Near each end of a shelving unit's middle shelves, a bar runs from the front post to the back post and holds the shelf up. It is welded between two 50 mm round steel tubes at 300 mm centres. Two M6 button-head screws, with heads 10.5 mm across and 3.3 mm high, come up through it into the shelf, 90 mm either side of its middle. Somebody leaning on the shelf end can put 400 N on it. For the sake of looks, bar and screw heads together may hang at most 17 mm below the board. It is used in living rooms, in quantities of 12,000 a year.

The heads take 3.3 mm of the 17 mm allowed, which leaves 13.7 mm for the bar. I use E235 steel tube 10 mm high, 15 mm wide and 1.5 mm thick.

The hard case is 400 N at mid-length. With 250 mm between the posts and the ends taken as pinned, the moment is 400 × 250/4 = 25,000 N mm and the stress about 150 MPa, against 235 MPa yield. The welded ends will lower that.

The width comes from the screws. Between its 2 mm corner radii the underside has 11 mm of flat, just enough for a 10.5 mm head. The 7 mm holes give each screw 0.5 mm all round.

The tube is sawn, then coped at both ends to the posts' 25 mm radius to give a close joint for welding. It is powder-coated with its frame.

The part in OpenSCAD (millimetres):

```openscad
// Shallow crossbar.

$fn = 96;

DEPTH = 300;
POST_D = 50;
POST_R = POST_D / 2;
SHALLOW_TUBE = [15, 10, 1.5];
TUBE_ROUND = 2;
SCREW_Y = 90;
SCREW_HOLE = 7;

eps = 0.1;

module rounded_rect(size, r) {
    offset(r = r)
        offset(delta = -r)
            square(size, center = true);
}

module box_tube(tube, length) {
    width = tube[0];
    height = tube[1];
    wall = tube[2];
    rotate([90, 0, 0])
        linear_extrude(height = length, center = true)
            difference() {
                rounded_rect([width, height], TUBE_ROUND);
                rounded_rect([width - 2 * wall, height - 2 * wall], TUBE_ROUND - wall);
            }
}

tube = SHALLOW_TUBE;
cut_height = tube[1] + 2 * eps;

difference() {
    box_tube(tube, DEPTH - POST_R);

    for (y = [-DEPTH / 2, DEPTH / 2])
        translate([0, y, 0])
            cylinder(d = POST_D, h = cut_height, center = true, $fn = 192);

    for (y = [-SCREW_Y, SCREW_Y])
        translate([0, y, 0])
            cylinder(d = SCREW_HOLE, h = cut_height, center = true);
}
```
